An overhead carriage rests on a round 35 mm rail through blocks that hold plastic slide bushes, and this block carries up to 300 N down onto the rail while the carriage is pushed along by hand indoors. Taking the rail's axis as datum, the carriage's 3 mm sheet beam lies on the block with its underside 32 mm above, and two M6 x 12 screws come down through it 20 mm to each side. The bush measures 41.08 mm outside, is pressed in along the rail, and has a flange at one end and a barb that springs out 24.2 mm behind it; 200 blocks are needed a year.

The bush decides the thickness. Its barb springs out 24.2 mm behind the flange, so a 24 mm block is held with 0.2 mm of play. The bore is 41 mm, which squeezes the bush by 0.08 mm, and a 0.5 mm chamfer on one side leads it in.

I mill the block from 6061 aluminium. Outline and bore are cut in one set-up, because the 32 mm from the top face to the rail's axis sets the carriage's height.

The beam presses on the top, so the load goes straight down through 11.5 mm of metal above the bore. The screws only keep the block in place. They enter 9 mm, and I tap 11 mm deep. At 20 mm from the middle the drilled holes still clear the bore by more than 4 mm.

A width of 56 mm leaves 7.5 mm beside the bore, and 5.5 mm remain below it. The lower corners are rounded to 22 mm.

The part in CadQuery (millimetres):

```python
"""Slide block."""

import math
import cadquery as cq


def tan(a): return math.tan(math.radians(a))


PITCH = {3: 0.5, 4: 0.7, 5: 0.8, 6: 1, 8: 1.25, 10: 1.5}
CORE = {3: 2.5, 4: 3.3, 5: 4.2, 6: 5, 8: 6.8, 10: 8.5}
LEAD_IN = 0.5
MODULE_RAIL = 205
BEAM_Z = 237
BLOCK_W = 56
BLOCK_T = 24
BLOCK_DROP = 26
BLOCK_ROUND = 22
BLOCK_SCREW_X = 20
BLOCK_TAP = 11
BUSH_D = 41


def tapped(d, depth):
    """A blind thread from y = 0 down, drilled three pitches deeper."""
    r, deep = CORE[d] / 2, depth + 3 * PITCH[d]
    return (
        cq.Workplane("XY")
        .polyline([(0, 0), (d / 2, 0), (d / 2, -depth), (r, -depth), (r, -deep), (0, -deep - r / tan(70))])
        .close()
        .revolve(360, (0, 0, 0), (0, 1, 0))
    )


def make_slide_block():
    """Seen along the rail, which is at the origin."""
    top = BEAM_Z - MODULE_RAIL
    block = (
        cq.Workplane("XY")
        .box(BLOCK_W, top + BLOCK_DROP, BLOCK_T, centered=(True, False, True))
        .translate((0, -BLOCK_DROP, 0))
        .edges("|Z").edges("<Y").fillet(BLOCK_ROUND)
        .faces(">Z").workplane(origin=(0, 0, 0))
        .cskHole(BUSH_D, BUSH_D + 2 * LEAD_IN, 90)
    )
    for s in (-1, 1):
        block = block.cut(tapped(6, BLOCK_TAP).translate((s * BLOCK_SCREW_X, top, 0)))
    return block


result = make_slide_block()
```
